Right-hand body cover of a driverless truck, 400 a year; all covers share a small tooling budget.

Heights are from the floor, lengths forward from the chassis's rear plate. The body line is upright everywhere: side 397 mm from the centre, a 90 mm corner, then a gently crowned front at 305 mm.

- Below: steel skirt, top at 272 mm. Above: deck, top at 1,330 mm.
- Front: centre panel, outer face on the body line. Its edge, measured round the line from the middle, is at 350 mm at the foot, 150 at height 500, 200 at 1,050 and 356 at 1,175.
- Console: its rim slopes 40°, at height 1,286 where the length is 195.
- Charging plate behind the cover: flange 156 x 102 mm, centre at 110, height 510, face 396 mm from the centre.
- Emergency stop, 22 mm stem: 117, height 1,209.

It is bonded to panel and console, and screwed at the rear through blocks bonded inside. Expect knocks and leaning hands.

Since the body line is upright everywhere, the cover curves in one direction only. Flat sheet can follow it, so I rout 4 mm ABS to its outline and bend it hot over a simple form. That avoids a mould for a part more than a metre high. A laser would char the sheet's edges and drive hydrogen cyanide out of it. ABS takes knocks, bonds well to its neighbours and can be sprayed.

The sheet lies outside the body line, with 0.1 mm for adhesive. It therefore laps over panel and console instead of butting against them, and the seam needs no exact fit. The front edge follows the panel's with 35 to 55 mm of overlap, enough for a bond. Along the console the top edge runs 8 mm above the rim.

The lower edge is at 274 mm, 2 mm clear of the skirt. The upper one ends level with the deck.

The charging opening is 146 x 92 mm with 18 mm corners, so it hides 5 mm of the flange all round. The stop switch gets a 22.3 mm hole.

The model, in CadQuery:

```python
"""Right shell. x runs forward, and the rear plate's rear face, from which the brief measures, is at x = 125; y runs to the left from the truck's middle, z up from the floor."""

import math
import cadquery as cq

UP = (0, 0, 1)
TOWER_TOP = 1880
DECK_Z = 1310
DECK_T = 20
DECK_TOP = DECK_Z + DECK_T
REAR_X = 125
FRONT_X, HALF_W, FLAT_HALF, CROWN_R, CROWN_ANGLE, CORNER_R = 430, 397, 100, 1500, 8, 90
_crown = math.radians(CROWN_ANGLE)
LINK = (HALF_W - FLAT_HALF - CROWN_R * math.sin(_crown) - CORNER_R * (1 - math.sin(_crown))) / math.cos(_crown)
PLAN = [(FLAT_HALF, 0), (CROWN_R * _crown, CROWN_R), (LINK, 0), (CORNER_R * (math.pi / 2 - _crown), CORNER_R), (400, 0)]  # length, radius
SIDE_S = sum(length for length, _ in PLAN[:4])
SKIRT_TOP = 272
SHELL_T, BOND = 4, 0.1
SHELL_Z = SKIRT_TOP + 2
SHELL_EDGE = [(312, SHELL_Z, 35), (108, 474, 70), (116, 720, 1500), (162, 1066, 70), (275, 1160, 600)]  # along the plan, height, radius
SIDE_STOP = (242, 1209)
CHARGER = (235, 510)
CHARGER_SIZE = (146, 92)
BUTTON_HOLE = 22.3
SLOPE = 40
CONSOLE_AT = (320, 1286)


def rounded(points):
    """A closed outline with round corners; a point's third number is its own radius."""
    corners = [cq.Vector(x, y, 0) for x, y, _ in points]
    outline = cq.Face.makeFromWires(cq.Wire.makePolygon(corners[::-1], close=True))
    for corner, (_, _, radius) in zip(corners, points):
        vertex = min(outline.Vertices(), key=lambda v: (v.Center() - corner).Length)
        outline = outline.fillet2D(radius, [vertex])
    return outline


def plan_point(s, inset=0.0):
    """The point s along the body's plan from the middle of the front, to the left if s is positive."""
    x, y, heading, rest = FRONT_X, 0, 0, abs(s)
    for length, radius in PLAN:
        step = min(rest, length)
        rest -= step
        if radius:
            x += radius * (math.cos(heading + step / radius) - math.cos(heading))
            y += radius * (math.sin(heading + step / radius) - math.sin(heading))
            heading += step / radius
        else:
            x, y = x - step * math.sin(heading), y + step * math.cos(heading)
    return x - inset * math.cos(heading), math.copysign(y - inset * math.sin(heading), s)


def side_s(x):
    """How far along the plan the side passes x."""
    return SIDE_S + plan_point(SIDE_S)[0] - x


def plan(inset, rear=0):
    """The body's plan, set in from its outside, back to x = rear."""
    marks = [sum(length for length, _ in PLAN[:k]) for k in range(1, 5)] + [side_s(rear)]
    marks = [-s for s in marks[::-1]] + marks
    outline = cq.Workplane("XY").moveTo(*plan_point(marks[0], inset))
    for k, (a, b) in enumerate(zip(marks, marks[1:])):
        if k % 2:
            outline = outline.threePointArc(plan_point((a + b) / 2, inset), plan_point(b, inset))
        else:
            outline = outline.lineTo(*plan_point(b, inset))
    return outline.close()


def curved_sheet(outline, inset, t):
    """Sheet t thick that follows the plan. Its outline is given along the plan and up, and its edges are square to it."""
    wall = plan(inset).extrude(TOWER_TOP).cut(plan(inset + t, -10).extrude(TOWER_TOP))
    fence = []
    for edge in outline.outerWire().Edges():
        upright = edge.geomType() == "LINE" and abs(edge.startPoint().x - edge.endPoint().x) <= 1e-6
        count = 1 if upright else max(4, round(edge.Length() / 7))
        spots = edge.positions([k / count for k in range(count + 1)])
        rails = [
            cq.Edge.makeSpline(
                [cq.Vector(*plan_point(p.x, depth), p.y) for p in spots],
                parameters=list(range(count + 1)),
            )
            for depth in (inset - 1, inset + t + 1)
        ]
        fence.append(cq.Face.makeRuledSurface(*rails))
    parts = wall.solids().val().split(cq.Shell.makeShell(fence)).Solids()
    return min(parts, key=lambda part: part.Volume())


def on_skin(s, z, inset=0.0):
    """Plane on the body's skin, with z pointing out and y up."""
    here, outside = cq.Vector(*plan_point(s, inset), z), cq.Vector(*plan_point(s, inset - 1), z)
    return cq.Plane(here, cq.Vector(UP).cross(outside - here), outside - here)


def rim_z(x):
    """Height of the console's sloping rim over x."""
    return CONSOLE_AT[1] - (x - CONSOLE_AT[0]) * math.tan(math.radians(SLOPE))


SHELL_INSET = -SHELL_T - BOND


def shell_blank():
    """The left shell: it laps over the centre panel and the console's rim, and stands proud of them."""
    rear, lap = side_s(REAR_X), 8
    shoulder = side_s(CONSOLE_AT[0] - (DECK_TOP - lap - CONSOLE_AT[1]) / math.tan(math.radians(SLOPE)))
    brow = [(s, rim_z(plan_point(s)[0]) + lap, r) for s, r in ((342, 80), (395, 200), (SIDE_S, 200), (shoulder, 12))]
    return curved_sheet(rounded([(rear, SHELL_Z, 3), *SHELL_EDGE, *brow, (rear, DECK_TOP, 3)]), SHELL_INSET, SHELL_T)


def shell_plane(side, place):
    return on_skin(side * side_s(place[0]), place[1], SHELL_INSET)


def make_right_shell():
    button = cq.Workplane(shell_plane(-1, SIDE_STOP)).circle(BUTTON_HOLE / 2).extrude(-10)
    opening = cq.Sketch().rect(*CHARGER_SIZE).vertices().fillet(18)
    charger = cq.Workplane(shell_plane(-1, CHARGER)).placeSketch(opening).extrude(-10)
    return cq.Workplane(obj=shell_blank().mirror("XZ")).cut(button).cut(charger)


result = make_right_shell()
```
